The thigh link joins a driven knee to a guide below the hip and sets the thigh's length, 360 to 460 mm between axes in steps of 10. One part fits both legs; 120 a year.

At the knee, from its axis:
- Output hub with a 70 mm pilot 2 mm proud, six M6 threads on 54 mm at 30° and every 60°, and a 5 mm dowel 4 mm proud on the same circle at 0°, opposite the link. M6 × 16 screws.
- A fixed stop lug, 6 mm wide on a 41 mm radius, ±14° with round ends, stands 4 mm into your face; a toe on it, ±5.4°, stands 7.2 mm in. At mid-swing it lies at 0°; the swing is 60° each way. A 7 × 3 mm urethane disc cushions each end.

At the hip, below its axis:
- Channel 40.1 wide and 12.1 deep, from 60 to 242 mm.
- Plunger at 208 mm in one flank: 4 mm pin, 4 mm travel.
- Two M8 set screws in the other flank, at 173 and 223 mm.
- A 5 mm pin, 4 mm proud of the floor, at 205 mm.

Peak torque is 100 N m.

A 40 × 12 mm bar fills the channel. I mill it from 7075 flat bar, which resists the set screws' tips, and anodise it for sliding.

It ends 300 mm above the knee. At the shortest setting it is flush with the guide's upper end; at the longest, 82 mm stay inside, under both set screws. Eleven holes, 4.2 mm across and 4 deep, run along both edges, because the plunger changes flank with the leg. At a hole, 100 N m gives 100,000 / 2,650 = 38 MPa. A groove 6 mm wide takes the floor pin and ends the travel, so the bar can't slide out.

The knee end is a flange 80 mm across, with a thinner brim of 92 mm. The brim makes room for a closed stop groove, 7 wide and 7.5 deep, reaching 73.4° each way. The screw heads sink 6 mm and leave 4 mm of metal under them.

CAD program (CadQuery, mm):

```python
"""Thigh bar. The origin is on the knee's axis, with x down the leg, so the bar runs toward -x. z points to the hub, and the face on that side is at z = -6."""

import math
import cadquery as cq


def polar(radius, angle, about=(0, 0)):
    return about[0] + radius * math.cos(math.radians(angle)), about[1] + radius * math.sin(math.radians(angle))


def bolt_circle(diameter, count, start=0):
    return [polar(diameter / 2, start + 360 * k / count) for k in range(count)]


def symmetric(half):
    """An outline is a list of discs (x, y, radius) that a taut string runs round, anticlockwise; a negative radius is hollow. This adds the half beyond the x axis."""
    return half + [(x, -y, r) for x, y, r in reversed(half) if y]


THIGH_RANGE = (360, 460)
CLEARANCE, HEAD_D, HEAD_DEPTH = 6.6, 11, 6  # M6, ISO 4762
LEAD_IN = 0.5
SLIP = 0.04
EDGE_BREAK = 0.25  # on cut edges that a hand meets
DOWEL_D = 5
OUTPUT_Z, HUB_Z, BAR_W, BAR_T = -6, -8, 40, 12
BAR_Z = OUTPUT_Z - BAR_T
FLANGE_D, FLANGE_SCREWS, FLANGE_DOWEL = 80, bolt_circle(54, 6, 30), [(27, 0)]
ROLLER_BORE = 70
KNEE_STOPS = (0, 120)
BRIM_D, BRIM_Z, STOP_R, GROOVE_W, GROOVE_Z = 92, -15.5, 41, 7, -13.5
LUG_W = 6
LUG_REACH = 14
LUG_PLAY = 0.05
GUIDE_X = (60, 242)
INDEX_X = 208
INDEX_STEP = 10
INDEX_D = 4
INDEX_TRAVEL = 4
TRAVEL_PIN_X, TRAVEL_GROOVE = 205, 4.5
NECK_FILLET = (-41, BAR_W / 2 + 10, -10)
BRIM = symmetric([(0, 0, BRIM_D / 2), (-48, *NECK_FILLET[1:]), (-52, BAR_W / 2 - 4, 4)])


def top(z):
    return cq.Workplane("XY", origin=(0, 0, z))


def headings(discs):
    """The direction of the straight from each disc to the next."""
    return [math.atan2(b[1] - a[1], b[0] - a[0]) - math.asin((b[2] - a[2]) / math.dist(a[:2], b[:2])) for a, b in zip(discs, discs[1:])]


def wrap(disc, arrive, leave):
    """The angle through which the line turns on a disc."""
    return (leave - arrive) % math.tau if disc[2] > 0 else -((arrive - leave) % math.tau)


def rim(disc, heading):
    return disc[0] + disc[2] * math.sin(heading), disc[1] - disc[2] * math.cos(heading)


def outline(discs, z):
    """Straights and arcs in turn."""
    loop = discs + discs[:2]
    ways = headings(loop)
    path = top(z).moveTo(*rim(loop[0], ways[0]))
    for disc, arrive, leave in zip(loop[1:], ways, ways[1:]):
        middle = arrive + wrap(disc, arrive, leave) / 2
        path = path.lineTo(*rim(disc, arrive)).threePointArc(rim(disc, middle), rim(disc, leave))
    return path.close()


def stop_arc(reach, wide, z):
    """A round-ended arc that reaches so many degrees each way. At the middle of the swing, lug and groove lie opposite the link's neck."""
    inner, outer = STOP_R - wide / 2, STOP_R + wide / 2
    return (
        top(z)
        .moveTo(*polar(outer, -reach))
        .threePointArc((outer, 0), polar(outer, reach))
        .threePointArc(polar(wide / 2, reach + 90, polar(STOP_R, reach)), polar(inner, reach))
        .threePointArc((inner, 0), polar(inner, -reach))
        .threePointArc(polar(wide / 2, -reach - 90, polar(STOP_R, -reach)), polar(outer, -reach))
        .close()
    )


def groove_reach(stops):
    return (stops[1] - stops[0]) / 2 + LUG_REACH + math.degrees((LUG_PLAY - (GROOVE_W - LUG_W) / 2) / STOP_R)


def break_holes(body, face, d, size):
    """Chamfer the mouths of the holes of one diameter in a face."""
    return body.faces(face).edges("%CIRCLE").filter(lambda e: abs(e.radius() - d / 2) < 0.001).chamfer(size)


def joint_flange(body, stops):
    body = body.union(outline(BRIM, BRIM_Z).extrude(OUTPUT_Z - BRIM_Z))
    body = body.cut(stop_arc(groove_reach(stops), GROOVE_W, GROOVE_Z).extrude(OUTPUT_Z - GROOVE_Z))

    seat_d = ROLLER_BORE + SLIP
    body = body.cut(top(HUB_Z).circle(seat_d / 2).extrude(OUTPUT_Z - HUB_Z))
    body = break_holes(body, ">Z", seat_d, LEAD_IN)

    body = (
        body.faces("<Z")
        .workplane(origin=(0, 0, 0))
        .pushPoints(FLANGE_SCREWS)
        .cboreHole(CLEARANCE, HEAD_D, HEAD_DEPTH)
    )
    body = break_holes(body, "<Z", HEAD_D, EDGE_BREAK)

    return body.cut(top(HUB_Z).pushPoints(FLANGE_DOWEL).circle((DOWEL_D + 0.1) / 2).extrude(-5))


def index_holes(lengths):
    return [INDEX_X - length for length in range(lengths[0], lengths[1] + 1, INDEX_STEP)]


def bar_end(lengths):
    return (GUIDE_X[0] - lengths[0] + 4, BAR_W / 2 - 4, 4)


def travel_groove(lengths):
    width = DOWEL_D + 1
    travel = lengths[1] - lengths[0] - 1
    return (
        top(OUTPUT_Z - TRAVEL_GROOVE)
        .center(TRAVEL_PIN_X - sum(lengths) / 2, 0)
        .slot2D(travel + width, width)
    )


bar = outline(symmetric([(0, 0, FLANGE_D / 2), NECK_FILLET, bar_end(THIGH_RANGE)]), BAR_Z).extrude(BAR_T)
bar = joint_flange(bar, KNEE_STOPS)
bar = bar.cut(travel_groove(THIGH_RANGE).extrude(TRAVEL_GROOVE))
for side in (-1, 1):
    bar = bar.cut(
        cq.Workplane("XZ", origin=(0, side * BAR_W / 2, BAR_Z + BAR_T / 2))
        .pushPoints([(x, 0) for x in index_holes(THIGH_RANGE)])
        .circle((INDEX_D + 0.2) / 2)
        .extrude(side * INDEX_TRAVEL)
    )

result = bar
```
